A choke's electrical data must be readable from the front of an open cabinet, on a part held by two of the core's upper M8 bolts, which run in 9.8 mm tubes 80 mm apart and clamp with 6 kN each. From the left bolt's centre, incoming wires occupy the space beyond 30 mm to the left, while 113 mm is free upwards and 135 mm to the right; the part lies flat on a steel clamp behind it and takes its earth from there. Yearly need: 2,000.

The data needs a flat field above the bolts and beside the wires. A plate of 125 x 96 mm gives this: it reaches 85 mm above the bolt line, so about 75 mm stays clear above the washers over its full width. Its left edge is 21 mm from the bolt, 9 mm short of the wires.

Two round 10.5 mm holes clear the tubes and stop the plate from turning. The plate is in the bolts' clamping path, so it is 2 mm galvanised steel, which bears the pressure and carries earth through the contact face; a plastic label there would creep and insulate. It is laser-cut flat, with 1 mm corner radii.

CAD program (build123d, mm):

```python
"""Rating plate."""

from build123d import *

PITCH = 80
BOLT_HOLE = 10.5
SHEET = 2
PLATE_L, PLATE_H, PLATE_T = 125, 96, SHEET
PLATE_HOLE_X, PLATE_HOLE_UP = 21, 11

with BuildPart() as plate:
    with BuildSketch():
        with Locations((-PLATE_HOLE_X, -PLATE_HOLE_UP)):
            RectangleRounded(PLATE_L, PLATE_H, 1, align=Align.MIN)
        with Locations((0, 0), (PITCH, 0)):
            Circle(BOLT_HOLE / 2, mode=Mode.SUBTRACT)
    extrude(amount=PLATE_T)

result = plate.part
```
